On each side of a tracked washing robot an outer plate stands parallel to the hull, 109 mm away, and three spacers inside the belt loop hold it there. An M6 screw comes through the hull wall at one end and another through the plate at the other, on the same axis, and the plate can load its three spacers with 270 N in all, square to them. Wheels and rollers turn close by and leave each spacer a round space of 34 mm; it is wet there, and 1,800 spacers are needed a year.

The gap fixes the length at 109 mm; the diameter is mine to choose. Each spacer takes 90 N. Even as a plain cantilever that is 90 x 0.109 = 9.8 N m, and a 16 mm bar with an M6 thread in its end sees 25 MPa. That is low for 6061-T6, and 16 mm leaves 9 mm all round to the turning parts.

A through bolt would need one long screw, and the plate could not come off without loosening the hull's side too. I tap each end separately, 14 mm deep, so the spacer stays on the hull when the plate is removed.

The piece is turned from round bar, with both ends faced in the lathe, because their squareness sets the plate parallel to the hull. A 0.5 mm chamfer at each end keeps burrs off the seats. At 1,800 a year a plain bar with two threads suits an automatic lathe.

CAD program (FreeCAD, mm):

```python
"""Spacer."""

import FreeCAD as App
import Part
from FreeCAD import Vector

HULL_W = 294
SIDE_Y = HULL_W / 2
PLATE_Y = 256
SPACER_D = 16
PITCH = {3: 0.5, 4: 0.7, 5: 0.8, 6: 1, 8: 1.25, 16: 2}
LEAD = 0.5  # lead-in chamfer of seats and shaft ends
Z = Vector(0, 0, 1)


def drill(shape, d, depth, *places):
    """Feature: flat-bottomed holes that go down from places."""
    return shape.cut([Part.makeCylinder(d / 2, depth, point, -axis) for point, axis in places])


def tap(shape, d, depth, *places):
    """Feature: blind tapped holes, drilled three pitches deeper."""
    shape = drill(shape, d, depth, *places)
    return drill(shape, d - PITCH[d], depth + 3 * PITCH[d], *places)


SPACER_THREAD = 14
SPACER_L = PLATE_Y - SIDE_Y

spacer = Part.makeCylinder(SPACER_D / 2, SPACER_L)
spacer = spacer.makeChamfer(LEAD, [e for e in spacer.Edges if isinstance(e.Curve, Part.Circle)])
spacer = tap(spacer, 6, SPACER_THREAD, (Vector(0, 0, SPACER_L), Z), (Vector(0, 0, 0), -Z))

result = spacer
Part.show(result)
```
